People beside a spotlight should not be dazzled by its lens, so this part lines the last stretch of the tube in front of it and swallows stray light. Counted from the outlet, the tube is bored to 24.2 mm for 6 mm, tapers to 23.6 mm at 6.8 mm and has a groove of 24.4 mm from 12.5 to 14 mm; a sponge ring, 20 mm inside and 23 mm outside, lies behind, must be held squeezed with its front at 14 mm, and pushes the part outward all its life. It goes in last, by hand and from the outlet, with no visible fastener; 20,000 a year, at up to about 60 °C.

It must be dark, springy and warm-proof, which black polycarbonate is, and moulding gives the snaps for nothing.

The outside follows the tube: 24 mm for the first 6 mm, then a taper to 23.4 mm. The taper meets the tube's step about 0.3 mm beyond the insert's place, so it cannot be pushed in too far. Two barbs, 24.3 mm across, spring into the groove, and their square front edges hold against the sponge.

Each barb sits on a tab 4 mm wide, freed by two slits 7 mm long. Passing the 23.6 mm bore bends it by 0.35 mm, a strain of about 2% (1.5 x 1.1 x 0.35 / 5.5²). A closed ring would have to shrink instead.

The inside is a funnel that widens to 22 mm at the outlet, so its core draws out that way while the tool's halves open sideways round the barbs. The gate is sunk 0.5 mm in the hidden end.

The part in FreeCAD (millimetres):

```python
"""Anti-glare insert."""

import FreeCAD as App
import Part
from FreeCAD import Vector

INSERT_D = 24
INSERT_L = 14
SPIGOT_D = 23.4
STEP_Z = 6
LEAD_IN = 0.8
TAB_W = 4
TAB_L = 7
SLIT = 0.8
BARB_D = 24.3
BARB_Z = 12.5
GATE_SINK = 0.5  # the insert is gated on a flat, sunk so far that the vestige stays inside its outline


def revolved(points, angle):
    wire = Part.makePolygon([Vector(x, 0, z) for x, z in points + points[:1]])
    return Part.Face(wire).revolve(Vector(0, 0, 0), Vector(0, 0, 1), angle)


outer, spigot = INSERT_D / 2, SPIGOT_D / 2
body = revolved(
    [(outer - 1, 0), (outer, 0), (outer, STEP_Z), (spigot, STEP_Z + LEAD_IN), (spigot, INSERT_L),
     (spigot - 1.5, INSERT_L)],
    360,
)

barb = revolved(
    [(spigot - 0.5, BARB_Z), (BARB_D / 2, BARB_Z), (spigot, INSERT_L), (spigot - 0.5, INSERT_L)],
    20,
)
for side in (90, -90):  # two barbs
    body = body.fuse(barb.rotated(Vector(0, 0, 0), Vector(0, 0, 1), side - 10))
body = body.removeSplitter()

for x in (-TAB_W / 2 - SLIT, TAB_W / 2):
    slit = Part.makeBox(SLIT, 2 * INSERT_D, TAB_L, Vector(x, -INSERT_D, INSERT_L - TAB_L))
    body = body.cut(slit)  # each on a springy tab

flat = Part.makeBox(4, INSERT_D, GATE_SINK, Vector(spigot - 2, -INSERT_D / 2, INSERT_L - GATE_SINK))
body = body.cut(flat)  # flat for the gate

result = body.removeSplitter()
Part.show(result)
```
